Please design the strap that keeps a pressed row of battery cells at its length. Two of them share the work, one above the other.

Seen from above, with the row's centre as datum, the strap goes round two end plates. Their outer faces are 248.6 mm to the left and right, their edges 87.5 mm to front and rear, with corners of R4. Guides on the plates leave a track 19.4 mm wide. A steel partition stands 2.5 mm behind the plates' rear edges. The strap is closed in the middle of the right plate's outer face, under a splice 70 mm long.

Squeezed foam between the cells pushes with about 3 kN, to be tested, so 1.5 kN falls to each strap. That load stays on for life and grows as the cells swell; the length must hardly change. Dry, -15 to 52 °C. Yearly quantity: 60,000.

A strap that stretches or creeps would let the pressure on the cells go. I take hard-rolled 301 stainless band, 19.05 x 0.8, and fold it round the four corners while a press holds the row.

Each strap pulls with two runs, front and rear, so a run carries 750 N: 750 / (19.05 x 0.8) = 49 MPa. That is little for hard 301 and leaves a wide reserve for swelling cells. Over the row's 497 mm the band stretches by 49 / 190,000 x 497 = 0.13 mm.

The thin section has a second use. Behind the row there are 2.5 mm up to the partition, and the band leaves 1.7 of them free. Its width fits the track with 0.2 to spare on each side.

The ends stop 2 mm apart, so a slightly short row or long band still closes without the ends overlapping. The splice then covers 34 mm of each end.

The model, in build123d:

```python
"""Strap. Banded round the pressed stack between the end plates' guides; the squeezed cell pads keep it taut. The pair bears 58 kN."""

from build123d import *

WIDTH = 670
CELL_L = 173.9
CELL_T = 71.7
CELL_COUNT = 6
CELL_GAP = 2.8
FILM_T = 0.5
CELL_PITCH = CELL_T + CELL_GAP
CELL_X = [(k - (CELL_COUNT - 1) / 2) * CELL_PITCH for k in range(CELL_COUNT)]
ROW_END = CELL_X[-1] + CELL_T / 2
PLATE_T = 26
PLATE_RIM = 4
PLATE_L = CELL_L + 2 * FILM_T
PLATE_FACE = ROW_END + FILM_T
PLATE_BACK = PLATE_FACE + PLATE_T
STRAP_W = 19.05
STRAP_T = 0.8
STRAP_GAP = 2


def oblong(w, h, r=0):
    with BuildSketch(mode=Mode.PRIVATE) as outline:
        RectangleRounded(w, h, r) if r else Rectangle(w, h)
    return outline.sketch


def span(xs, ys, zs):
    """The block between two values of x, of y and of z."""
    return Solid.make_box(*(abs(b - a) for a, b in (xs, ys, zs)), Plane((min(xs), min(ys), min(zs))))


def about(middle, size):
    return middle - size / 2, middle + size / 2


def band(outline, start, width):
    """The strip that runs round an outline, from start outside it."""
    with BuildSketch(mode=Mode.PRIVATE) as strip:
        add(Face(outline.face().outer_wire().offset_2d(start + width)))
        add(Face(outline.face().outer_wire().offset_2d(start)) if start else outline, mode=Mode.SUBTRACT)
    return strip.sketch


with BuildPart() as strap:
    extrude(band(oblong(2 * PLATE_BACK, PLATE_L, PLATE_RIM), 0, STRAP_T), STRAP_W / 2, both=True)
    add(span((0, WIDTH), about(0, STRAP_GAP), about(0, STRAP_W)), mode=Mode.SUBTRACT)

result = strap.part
```
